- A rear door through which a robot's battery is changed by hand, without tools.
- Datum: floor under the drive axle, on the centre line; y rearward.
- The pack behind it is 260 wide and stands from z 110 to 321. It slides out to the rear.
- Corner covers start at x ±135, the hatch above at z 338; leave gaps of 1.2. The corners' outside at that edge follows an arc of radius 560 that reaches y 350, crowned vertically to radius 1,100 about z 193.4. The corners' lower edge is at z 50, and the door's lines up with it.
- Four magnets hold it on a steel plate whose rear face is at y 310: x ±100, z 125.4 and 261.4. Bonded lugs fill the space between. The plate is screwed to the pack as its handle, and slides out with it once two thumb screws are undone.
- Four ultrasonic sensors, 16 across, look rearward at x ±52 and ±88, z 78, and end at y 335.
- Indoor use, occasional kicks.
- 360 a year.

To change the pack by hand, the opening must be wider than the pack and the door must need no screws. The door is 267.6 mm wide and runs from z 50 to 336.8, so it uncovers the whole 260 × 211 mm pack. It simply pulls off its four magnets.

It is vacuum-formed from ABS with a finished wall of 4 mm. At 360 a year that needs only a low-cost form. The surface continues the corners' 560 mm arc and their vertical crown; the double curve also stiffens a thin panel that is held only at four points.

Four 20 mm holes are drilled for the sensors. They leave 2 mm round each 16 mm eye, so the door can come off and go back without catching. The outer two eyes reach just into the door's wall, and the inner two end close behind it. The edges are sawn straight.

The model, in CadQuery:

```python
"""Battery door."""

import math
import cadquery as cq

SKIRT_Z = 50
COVER_T = 4
SEAM = 1.2
TAIL_Y, TAIL_R, CORNER_R = 350, 560, 130  # the rear in plan
TAIL_SIDE, TAIL_TAPER, TAIL_CROWN_R = 291, 15, 1100
HATCH_Z = 338
CROWN_Z = (SKIRT_Z + HATCH_Z - SEAM) / 2  # the side covers are widest at CROWN_Z
DOOR_W = 270
SONAR_X = 70
SONAR_PITCH = 36
SONAR_D = 16
SONAR_Z = 78
SIDES = (1, -1)  # left, right


def crown(z):
    return (z - CROWN_Z) ** 2 / (2 * TAIL_CROWN_R)


def tail_x(y, inset):
    taper = math.radians(TAIL_TAPER)
    return (TAIL_SIDE - inset - y * math.sin(taper)) / math.cos(taper)


def tail_plan(z, inset):
    inset += crown(z)
    taper = math.radians(TAIL_TAPER)
    rear_y = TAIL_Y - TAIL_R  # centre of the rear arc
    reach = TAIL_R - CORNER_R  # from there to the centre of a corner
    turn = taper + math.acos((TAIL_SIDE - CORNER_R - rear_y * math.sin(taper)) / reach)

    def corner(side, angle):
        r = CORNER_R - inset
        x = reach * math.cos(turn) + r * math.cos(angle)
        y = rear_y + reach * math.sin(turn) + r * math.sin(angle)
        return (side * x, y)

    middle = (taper + turn) / 2
    front = tail_x(-360, inset)
    return (
        cq.Workplane("XY", origin=(0, 0, z))
        .moveTo(-front, -360)
        .lineTo(front, -360)
        .lineTo(*corner(1, taper))
        .threePointArc(corner(1, middle), corner(1, turn))
        .threePointArc((0, TAIL_Y - inset), corner(-1, turn))
        .threePointArc(corner(-1, middle), corner(-1, taper))
        .close()
        .val()
    )


def tail(inset=0):
    plans = [tail_plan(CROWN_Z + 100 * step, inset) for step in range(-2, 3)]
    return cq.Workplane(obj=cq.Solid.makeLoft(plans))


def tail_piece(left, right, low, high):
    block = cq.Workplane("XY").box(right - left, 400 - 150, high - low, centered=False).translate((left, 150, low))
    return tail().cut(tail(COVER_T)).intersect(block)


SONAR_EYES = [(s * SONAR_X + k * SONAR_PITCH / 2, SONAR_Z) for s in SIDES for k in SIDES]

eyes = (
    cq.Workplane("XZ", origin=(0, TAIL_Y - 10, 0))
    .pushPoints(SONAR_EYES)
    .circle((SONAR_D + 4) / 2)
    .extrude(15, both=True)
)
door = tail_piece(SEAM - DOOR_W / 2, DOOR_W / 2 - SEAM, SKIRT_Z, HATCH_Z - SEAM).cut(eyes)

result = door
```
